The piece between shoulder armour and forearm on a toy robot's right side, seen from the front as a silver sleeve. Nobody sees its back. Datum: shoulder axis at the torso's socket, x outward, y up, z forward.

The two armour halves close round its upper end at the seam, z 0. Their 4.6 screw bosses stand at (8, −15) and (13.2, 5), and ribs stop it from the front at z 4.1. The forearm's halves close round its lower end at (31.2, −18), centred on z 4.8: a hole 10.6 wide and 9.8 deep, running 8.5 down, crossed by a tongue 2.1 thick centred 4.95 down, which leaves 8.2 of the width free. The forearm's cuff round this hole rises 1.2 above that point. Neither joint moves. A child may pull the muzzle sideways with 67 N for ten seconds; it lies 34 below and 37 ahead of the elbow.

That pull puts 67 N × 50 mm = 3.4 N·m on the elbow, so both ends must be held by shape and not by friction. I mould the arm in ABS and spray it silver before assembly.

At the top a flat tail, 4 mm thick, fits between the armour halves. Both screw bosses pass through it in 4.7 mm holes almost 21 mm apart, and that distance resists the turning moment. At the bottom a rectangular neck, 10.4 × 9.6 mm, cannot turn in the forearm. A groove 1.2 mm deep on each side takes the tongue and stops it pulling out.

The sleeve is open behind, where nobody looks, so a straight mould can core it. Walls are 2.6 mm, with a cross rib in the channel and pockets in the thick places to limit sink marks.

At the full sideways pull I expect the tail to yield locally. The screws should hold, but this needs a test.

The part in CadQuery (millimetres):

```python
"""Right upper arm: the left one, mirrored at the end, so that outward is -X in the result. Origin, Y and Z are the brief's."""

import math
import cadquery as cq


def rect(x0, x1, y0, y1, r=0):
    return [(x0, y0, r), (x1, y0, r), (x1, y1, r), (x0, y1, r)]


def both(corners):
    """A symmetric outline from its +X half."""
    return [*corners, *((-c[0], *c[1:]) for c in corners[::-1] if c[0])]


WALL = 1.6
SKIN_DRAFT = 1.5
RIB_DRAFT = 0.6
BOSS_D = 4.6
ARMOUR_SCREWS = ((8, -15), (13.2, 5))
ARM_TAIL, TAIL_T = [(8, 10, 4), (18, 10, 3), (20.4, 0), (17.2, -5.6), (12.3, -13, 6), (11.9, -19.4, 3.6), (3.8, -19.4, 3.6), (3.8, -7, 8)], 4  # shut in the armour
UPPER_ARM = (None, ((-17.2, 25, 36.6, -5, 10.6, 2.6), (-12, 22.6, 33.8, -5, 10.6, 2.6), (-5, 18, 29.8, -5, 10.8, 2.6), (9.4, 11.4, 24.6, -5, 10.8, 2.6)), (6, 0.2))
ELBOW, NECK_W, NECK_DEEP, NECK_GROOVE, NECK_L = (31.2, -18, 4.8), 10.4, 9.6, (-3.7, -6.2, 1.2), 8.2  # the neck in the forearm
ARM_WALL, NECK_POCKET = 2.6, (2, 6.2)  # the pocket's width and depth
ARM_CHANNEL, ARM_RIB, HEAD_POCKETS = -5.6, -9.6, ((19.6, 3.4, 6.6), (22, -2, 6.6), (16.8, -0.8, 4.6))  # the coring behind: the channel's top, a rib across it, round pockets and their depths
STRUT = (-11.4, 4.4, 19.1)  # height, thickness, and a place 1.1 inward of its inner end
CUFF_TOP = 1.2


def section(y, x0, x1, high, n, base, slope):
    """Half an outline across Y, from z = base to high. n: 2 is an ellipse, 6 nearly square. It leans in by slope, the draft."""
    x, wide, rise = (x0 + x1) / 2, (x1 - x0) / 2, high - base
    lean = min(slope * abs(rise), 0.6 * wide)
    turns = [k * math.pi / 400 for k in range(401)]
    ups = [abs(math.sin(t)) ** (2 / n) if 0 < k < 400 else 0 for k, t in enumerate(turns)]
    fine = [cq.Vector(x + (wide - lean * u) * math.copysign(abs(math.cos(t)) ** (2 / n), math.cos(t)), y, base + rise * u) for t, u in zip(turns, ups)]
    run = [0]
    for a, b in zip(fine, fine[1:]):
        run.append(run[-1] + (b - a).Length)
    points = [fine[0]]
    for k in range(1, 12):
        s = run[-1] * k / 12
        i = sum(r <= s for r in run) - 1
        points.append(fine[i] + (fine[i + 1] - fine[i]) * ((s - run[i]) / (run[i + 1] - run[i])))
    points.append(fine[-1])
    ways = [cq.Vector(-lean, 0, way * rise).normalized() * (run[-1] / 12) for way in (1, -1)]
    curve = cq.Edge.makeSpline(points, tangents=ways, parameters=[float(k) for k in range(13)], scale=False)
    return cq.Wire.assembleEdges([curve, cq.Edge.makeLine(fine[-1], fine[0])])


def rounded(row, depth, keep):
    """Rows that close an end over depth: keep 0 gives a dome, 1 a barrel that keeps its width."""
    y, x0, x1, z0, z1, n = row
    x, out = (x0 + x1) / 2, []
    for f in (0.12, 0.2, 0.3, 0.4, 0.5, 0.6, 0.7, 0.8, 0.87, 0.93, 0.97, 0.99, 1):
        fx = keep + (1 - keep) * f
        out.append((y + depth * (1 - math.sqrt(1 - f * f)), x + (x0 - x) * fx, x + (x1 - x) * fx, z0 * f, z1 * f, n))
    return out


def even(rows):
    """Rows at even steps, on curves that pass through the given ones and never overshoot them."""
    steps = [math.hypot(b[0] - a[0], max(abs(v - u) for u, v in zip(a[1:5], b[1:5]))) for a, b in zip(rows, rows[1:])]
    rates = [[(v - u) / h for u, v in zip(a, b)] for a, b, h in zip(rows, rows[1:], steps)]
    slopes = [rates[0], *([2 * p * q / (p + q) if p * q > 0 else 0 for p, q in zip(a, b)] for a, b in zip(rates, rates[1:])), rates[-1]]
    out, count = [], min(max(round(sum(steps) / 4), 14), 28)
    for i in range(count):
        s, k = i * sum(steps) / (count - 1), 0
        while k < len(steps) - 1 and s > steps[k]:
            s, k = s - steps[k], k + 1
        t, h = s / steps[k], steps[k]
        out.append([(1 + 2 * t) * (1 - t) ** 2 * a + t * (1 - t) ** 2 * h * p + t * t * (3 - 2 * t) * b + t * t * (t - 1) * h * q
                    for a, b, p, q in zip(rows[k], rows[k + 1], slopes[k], slopes[k + 1])])
    return out


def half(form, proud=0.0):
    """One half of a skin, lofted along Y and running a little past its seam. form: (start, rows, end), an end being (depth, keep) or None if open.
    proud moves the surface out, or in if negative."""
    start, rows, end = form

    def near(r, k):
        return r[max(k - 1, 0)], r[min(k + 1, len(r) - 1)]

    def slope(a, b, i):
        return (b[i] - a[i]) / (b[0] - a[0])

    rows = [(r[0], *(r[i] - proud * math.hypot(1, slope(*near(rows, k), i)) * (1 if i % 2 else -1) for i in range(1, 5)), r[5]) for k, r in enumerate(rows)]
    for way, how in ((1, start), (-1, end)):
        first, *rest = rows[::way]
        first = (first[0] - way * (proud if how else -proud), *first[1:])
        rows = ((rounded(first, way * max(how[0] + proud, 1), how[1]) if how else [first]) + rest)[::way]
    rows = even(rows)
    steep = [min(math.hypot(1, max(abs(slope(*near(rows, k), i)) for i in (1, 2))), 4) for k in range(len(rows))]
    base = -(0.9 - 0.15 * proud)
    return cq.Solid.makeLoft([section(*r[:3], r[4], r[5], base, math.tan(math.radians(SKIN_DRAFT)) * s) for r, s in zip(rows, steep)])


def outline(corners, grow=0.0, z=0.0):
    """A closed wire through corners, rounded where they have a radius, and moved out all round by grow."""
    if sum(a[0] * b[1] - b[0] * a[1] for a, b in zip(corners, [*corners[1:], corners[0]])) < 0:
        corners = corners[::-1]
    spots, bends = [cq.Vector(c[0], c[1], z) for c in corners], []
    for k, c in enumerate(corners):
        into, away = (spots[k] - spots[k - 1]).normalized(), (spots[(k + 1) % len(spots)] - spots[k]).normalized()
        turn = math.atan2(into.cross(away).z, into.dot(away))
        out = (into + away).normalized().cross(cq.Vector(0, 0, 1))
        tip, sense = spots[k] + out * (grow / math.cos(turn / 2)), math.copysign(1, turn)
        if len(c) > 2 and c[2]:
            room = 0.46 * min((spots[k] - spots[j % len(spots)]).Length for j in (k - 1, k + 1)) / abs(math.tan(turn / 2))
            r = max(min(c[2], room) + sense * grow, 0.15)
            leg = r * abs(math.tan(turn / 2))
            bends.append((tip - into * leg, tip - out * (sense * r * (1 / math.cos(turn / 2) - 1)), tip + away * leg))
        else:
            bends.append((tip,))
    edges = []
    for bend, following in zip(bends, [*bends[1:], bends[0]]):
        if len(bend) > 1:
            edges.append(cq.Edge.makeThreePointArc(*bend))
        edges.append(cq.Edge.makeLine(bend[-1], following[0]))
    return cq.Wire.assembleEdges(edges)


def slab(corners, z0, z1, draft=1.0):
    """An outline at z0, extruded to z1. It narrows on the way by draft, or widens if that is negative."""
    shrink = abs(z1 - z0) * math.tan(math.radians(draft))
    return cq.Solid.makeLoft([outline(corners, 0, z0), outline(corners, -shrink, z1)], True)


def strip(a, b, width):
    """The outline of a bar from a to b."""
    across = (cq.Vector(*b) - cq.Vector(*a)).normalized().cross(cq.Vector(0, 0, width / 2))
    return [(p[0] + way * across.x, p[1] + way * across.y) for p, way in ((a, 1), (b, 1), (b, -1), (a, -1))]


def rib(a, b, z0, z1, thick):
    """A rib from a to b with its free edge at z0; it thickens towards its root at z1."""
    return slab(strip(a, b, thick), z0, z1, -RIB_DRAFT)


def post(at, d, z0, z1):
    """A round post or hole of diameter d at z0, which widens towards z1."""
    plane, high = cq.Plane((*at, z0), (0.6, 0.8, 0), (0, 0, z1 - z0)), abs(z1 - z0)
    cone = cq.Solid.makeCone(d / 2, d / 2 + high * math.tan(math.radians(RIB_DRAFT)), high)
    return cone.moved(cq.Location(plane))


def through(corners):
    """A cutter that trims a shell to an outline and leaves its edge with draft."""
    return slab(corners, -2, 45, -1)


def upper_arm_room():
    """The channel at the back of the upper arm, and the pockets in its head and neck."""
    (x, y, _), (wide, deep) = ELBOW, NECK_POCKET
    room = (
        cq.Workplane(obj=half(UPPER_ARM, -ARM_WALL))
        .cut(through(rect(0, 50, -40, y + CUFF_TOP + 0.2 + ARM_WALL)))
        .cut(through(rect(0, 50, ARM_CHANNEL, 20)))
    )
    for *at, depth in HEAD_POCKETS:
        room = room.union(post(at, 2.8, depth, -1))
    room = room.union(slab(rect(x - wide / 2, x + wide / 2, y - NECK_L + 2, y + CUFF_TOP, 0.5), -0.5, deep))
    return room.cut(rib((10, ARM_RIB), (40, ARM_RIB), -2, 12, WALL))


def make_left_upper_arm():
    x, y, _ = ELBOW
    top, bottom, deep = NECK_GROOVE
    neck = both([(NECK_W / 2, -NECK_L), (NECK_W / 2, bottom), (NECK_W / 2 - deep, bottom), (NECK_W / 2 - deep, top), (NECK_W / 2, top), (NECK_W / 2, CUFF_TOP + 0.5)])
    (high, thick, end), (low, _) = STRUT, ARMOUR_SCREWS
    strut = (
        cq.Workplane("XY")
        .add(outline([(end + 1.1, 0), (end + 1.2, -thick / 2, 0.5), (25, -thick / 2), (25, 0)]))
        .toPending()
        .revolve(360, (0, 0, 0), (1, 0, 0))
        .rotate((0, 0, 0), (1, 0, 0), 90)
        .translate((0, high, 1.4))
        .union(slab(rect(end + 1.2, 25, high - thick / 2 - 0.06, high + thick / 2 + 0.06), -0.5, 1.4, 3))
    )
    behind = cq.Workplane("XY", origin=(0, 0, -100)).box(300, 300, 100, centered=(True, True, False))
    part = (
        cq.Workplane(obj=half(UPPER_ARM))
        .cut(through(rect(0, 50, -40, y + CUFF_TOP + 0.2)))
        .union(slab([(x + u, y + v) for u, v in neck], -0.5, NECK_DEEP, RIB_DRAFT))
        .union(strut)
        .union(slab(ARM_TAIL, -0.4, TAIL_T))
        .union(rib((low[0] + 1, low[1] + 4), (17, 0), 2 * TAIL_T, 1, 2))
        .cut(upper_arm_room())
        .cut(behind)
    )
    for at in ARMOUR_SCREWS:
        part = part.cut(post(at, BOSS_D + 0.1, -1, 12))
    return part


result = make_left_upper_arm().mirror("YZ")
```
